Above the top spit of a roasting oven, a removable plate closes the right side. Its rear end is held by the oven wall, but its front stands free and needs a fixing to the ceiling. Design that fixing. The plate is upright and 1.9 mm thick, with its inner face 1.9 mm inside the wall's inner face. It has two M6 bolts 66 mm below the ceiling, at 270 and 380 mm from the oven's front edge, with their heads inside the oven and dome nuts outside. It carries only the plate, about half a kilogram, and knocks from spits being lifted in and out. The place is hot and greasy. One per oven, 150 a year.

With so little load, the fixing only has to be stiff sideways and easy to clean. An angle does that: one leg lies under the ceiling for welding, the other flat against the inside of the removable plate.

It is laser-cut from 1.9 mm 304 sheet and folded once. The upright leg is 78 mm high, which leaves 12 mm of metal below the bolt line. The ceiling leg is 25 mm wide and points into the oven, away from the plate, so the plate can come right up to the ceiling.

The angle is 150 mm long, from 250 to 400 mm deep, and so extends 20 mm past each bolt. Two 6.6 mm holes clear the M6 bolts and take up small errors after welding.

CAD program (CadQuery, mm):

```python
"""Head angle, in its place in the oven: x = 0 is the oven's middle, y = 0 its front edge and z = 0 the floor it stands on.

ROOF is the underside of the ceiling, and RIGHT_WALL the inner face of the oven wall.
"""

import cadquery as cq

PLATE = 1.9
HEIGHT = 1920
FASCIA = 62
ROOF = HEIGHT - FASCIA
RIGHT_WALL = 795
HEAD_BOLTS = [(270, ROOF - 66), (380, ROOF - 66)]

x = RIGHT_WALL - PLATE

# A length of bent sheet
part = (
    cq.Workplane("XZ", origin=(0, 400, 0))
    .polyline([
        (x, ROOF - 78),
        (x, ROOF),
        (x - 25, ROOF),
        (x - 25, ROOF - PLATE),
        (x - PLATE, ROOF - PLATE),
        (x - PLATE, ROOF - 78),
    ])
    .close()
    .extrude(400 - 250)
)
part = part.edges(cq.selectors.NearestToPointSelector((x - PLATE, 325, ROOF - PLATE))).fillet(PLATE)
part = part.edges(cq.selectors.NearestToPointSelector((x, 325, ROOF))).fillet(2 * PLATE)

# Round holes through the upright leg
holes = (
    cq.Workplane("YZ", origin=(x, 0, 0))
    .pushPoints(HEAD_BOLTS)
    .circle(6.6 / 2)
    .extrude(8, both=True)
)

result = part.cut(holes)
```
